An omni wheel for a motion simulator carries two rows of five free rollers on its rim, and this plate is the hub-side half of the pair that holds the pins of one row. It sits on a hub spigot of 55.96 mm against a 108 mm shoulder, where ten M6 screws pass on a 42 mm radius, 36° apart. The roller axes lie 10 mm out from that shoulder, 94 mm from the wheel's axle and 72° apart. Each roller is a barrel 66 mm thick and 84 mm long, with a 26 × 4 mm thrust bearing at each end and 0.5 mm of float, on a pin 12 mm thick and 112 mm long, whose ends taper to 7 mm over the last 4.5 mm. A roller takes up to 3.6 kN across its pin and 1.5 kN along it. The ball that the wheel drives comes within 121 mm of the axle. We need 72 a year, for indoor use.

The roller axes stand 10 mm off the shoulder, so a 10 mm plate brings its outer face exactly to the middle of the pins. Half-round grooves in that face take half of each pin and the mating plate takes the rest. The grooves are cut 0.02 mm shallow, so the plates pinch the pins before they touch, and their round ends stop a pin from sliding out.

I choose 6061 plate, laser cut, then bored, tapped and grooved. When the load comes near a roller's end, one pin end brings about 3.2 kN; over 12 × 4.9 mm of straight groove, shared by both plates, that is about 54 MPa.

The pockets follow the barrels with 1.5 mm of room and fit the thrust bearings to the float. The rim ends at 118 mm, 3 mm short of the ball. Five M6 threads in the lugs, 102 mm out and midway between rollers, clamp the pair close to the pins. The ten hub holes are 6.6 mm.

The part in CadQuery (millimetres):

```python
"""Inner wheel plate. z = 0 is its grooved face, and the hub's shoulder lies at z = -10."""

from math import cos, radians, sin
import cadquery as cq

WHEEL_R = 127
ROLLERS = 5
ROLLER_AT = 94
ROLLER_L = 84
ROLLER_EDGE = 4
AXLE_D = 12
AXLE_PINCH = 0.02
GROOVE_HALF = 51.2  # to the middle of the ball mill, whose round end stops the axle's nose
THRUST = (26, 4)
ROLLER_FLOAT = 0.5
PLATE_R, PLATE_T, POCKET_HALF, POCKET_PLAY, POCKET_CORNER = 118, 10, (ROLLER_L + ROLLER_FLOAT) / 2 + THRUST[1], 1.5, 2
LUG_BOLT_R, HUB_BOLT_R = 102, 42
SPIGOT_D = 56
CLEAR = {3: 3.4, 4: 4.5, 5: 5.5, 6: 6.6, 8: 9, 10: 11}


def polar(r, angle):
    return r * cos(radians(angle)), r * sin(radians(angle))


LUG_BOLTS = [polar(LUG_BOLT_R, 360 / ROLLERS * (k + 0.5)) for k in range(ROLLERS)]
HUB_BOLTS = [polar(HUB_BOLT_R, 180 / ROLLERS * k) for k in range(2 * ROLLERS)]


def roller_pocket():
    """Follows the barrel, and is wider from the thrust bearings outward."""
    end, step = ROLLER_L / 2 + POCKET_PLAY, ROLLER_AT - THRUST[0] / 2 - POCKET_PLAY - POCKET_CORNER
    barrel = (
        cq.Workplane("XY")
        .moveTo(2 * ROLLER_AT, 0)
        .circle(WHEEL_R + POCKET_PLAY)
        .extrude(-PLATE_T)
        .intersect(cq.Workplane("XY").rect(2 * WHEEL_R, 2 * end).extrude(-PLATE_T))
        .edges("|Z")
        .edges("<X")
        .fillet(ROLLER_EDGE + POCKET_PLAY)
    )
    bearings = (
        cq.Workplane("XY")
        .moveTo(step + WHEEL_R / 2, 0)
        .rect(WHEEL_R, 2 * POCKET_HALF)
        .extrude(-PLATE_T)
        .edges("|Z")
        .fillet(POCKET_CORNER)
    )
    return barrel.union(bearings)


lug_hole = 6
hub_hole = CLEAR[6]

pocket = roller_pocket()
groove = (
    cq.Workplane("XZ", origin=(ROLLER_AT, 0, AXLE_PINCH))
    .circle(AXLE_D / 2)
    .extrude(GROOVE_HALF + AXLE_D / 2, both=True)
    .edges("%CIRCLE")
    .fillet(AXLE_D / 2 - 0.01)
)

plate = (
    cq.Workplane("XY")
    .circle(PLATE_R)
    .circle(SPIGOT_D / 2)
    .extrude(-PLATE_T)
    .faces(">Z")
    .edges(cq.selectors.RadiusNthSelector(0))
    .chamfer(0.5)
)
for k in range(ROLLERS):
    angle = 360 / ROLLERS * k
    plate = plate.cut(pocket.rotate((0, 0, 0), (0, 0, 1), angle))
    plate = plate.cut(groove.rotate((0, 0, 0), (0, 0, 1), angle))
plate = plate.pushPoints(HUB_BOLTS).hole(hub_hole)
plate = plate.pushPoints(LUG_BOLTS).hole(lug_hole)

result = plate
```
